The deck of a tracked carrier has a square opening for a robot arm. Two of these bearers hold up the deck's edges, ahead of and behind the opening.

- Each spans between two chassis beams whose inner faces are 760 mm apart, and is welded to them.
- A 60 x 60 mm tube under the deck's seam ends on the rear bearer: it is welded to the middle of the face away from the opening, with its top at the same level.
- Its top is level with the beams' tops; 3 mm deck sheet lies on it.
- The opening's edge is 385 mm from the arm's axis. The bearer stays outside it, and within 520 mm of the axis.
- At most 100 mm deep, for the cables below.
- A person may stand on the deck's edge: 1,000 N at mid-span.
- Painted with the chassis after welding; used on wet docks.
- 40 a year.

A straight span with welded ends needs no more than a length of square tube: 60 x 60 x 4 mm, sawn to 760 mm.

1,000 N at mid-span bends it with 190 Nm, or 13 MPa, and it sags 0.1 mm. The section is therefore far stronger than a person needs. What counts is the 60 mm wide landing for the thin deck and the wall of 4 mm, which is easy to weld to heavier beams.

Welding closes both ends, so the air inside would swell with the heat and blow through the last of the seam. A 9 mm hole at mid-length lets it out. It is on the underside, where water drains rather than collects.

CAD program (OpenSCAD, mm):

```openscad
// Well bearer. The origin is the middle of one end, not the arm's axis; X runs along the tube, and Z is up.

$fn = 96;
eps = 0.01;

BEAM = [80, 160, 6];
BEAM_Y = 420;
POST = [60, 60, 4];

section = POST;
length = 2 * BEAM_Y - BEAM[0];

module rounded_rectangle(w, h, r) {
    offset(r = r)
        square([w - 2 * r, h - 2 * r], center = true);
}

// Hollow section (width, height, wall) along X from 0.
module box_tube(section, length) {
    w = section[0];
    h = section[1];
    wall = section[2];
    rotate([90, 0, 90])
        linear_extrude(length)
            difference() {
                rounded_rectangle(w, h, 2 * wall);
                rounded_rectangle(w - 2 * wall, h - 2 * wall, wall);
            }
}

difference() {
    box_tube(section, length);
    translate([length / 2, 0, -section[1] / 2 - eps])
        cylinder(d = 9, h = section[2] + 2 * eps);
}
```
